Design the end bearing for the main shaft of a small walking toy. There is one at each end, so 120,000 a year.

Measure from the face toward the middle of the shaft. A steel journal 2.0 mm in diameter reaches 2.5 mm into the bush. On that face a steel washer, 2.2 mm bore and 5 mm outside, turns with the shaft and pushes with 2.2 N, or 6.7 N when the motor stalls. Speed is 1,425 rpm; there is grease.

The bush lies in a round seat 12.1 mm in diameter and 3.04 mm wide, closed from above by another moulding. It need not be kept from turning by anything but that clamp. Children fit it, so it must work either way round. Friction here comes straight off a very small motor's torque.

Low friction and foolproof fitting decide this piece. I mould it in PA6, which runs well on greased steel. The bore is 2.15 mm, giving the journal 0.15 mm of play.

The washer could rub out to its full 5 mm. Instead it meets a raised land only 3.8 mm across, with a recess 0.4 mm deep around it. Thrust then acts at a smaller radius and costs less torque. Both faces carry the same land and recess, so the bush cannot go in the wrong way.

Outside it is 12.0 mm in diameter and 3.0 mm long, which drops into the seat with 0.1 mm to spare on the diameter. A flat takes 0.5 mm off one side of the rim. The gate sits there, and its stub stays below the round that has to fit.

The model, in OpenSCAD:

```openscad
// Worm bush.

$fn = 96;
eps = 0.01;

CLOSE_PLAY = 0.15;  // of the bore on the steel journal, on the diameter
JOURNAL_D = 2;
WASHER = [2.2, 5, 0.3];  // ISO 7089 M2: bore, outside, thickness
BUSH_D = 12;
BUSH_LENGTH = 3;
BUSH_LAND_D = 3.8;  // the washer bears on the small land alone
GATE_FLAT = 0.5;  // sinks a gate's stub below a round that fits

bore = (JOURNAL_D + CLOSE_PLAY) / 2;
land = BUSH_LAND_D / 2;
relief = WASHER[1] / 2 + 1;
face = [
    [bore, 0.15], [bore + 0.15, 0], [land, 0], [land + 0.3, 0.4],
    [relief - 0.3, 0.4], [relief, 0], [BUSH_D / 2, 0]
];

// A solid of revolution about z, from [radius, z] points.
module turned(profile) {
    rotate_extrude() polygon(profile);
}

difference() {
    turned(concat(face, [for (i = [len(face) - 1 : -1 : 0]) [face[i][0], BUSH_LENGTH - face[i][1]]]));
    translate([BUSH_D / 2 - GATE_FLAT, -BUSH_D / 2, -eps])
        cube([GATE_FLAT + eps, BUSH_D, BUSH_LENGTH + 2 * eps]);
}
```
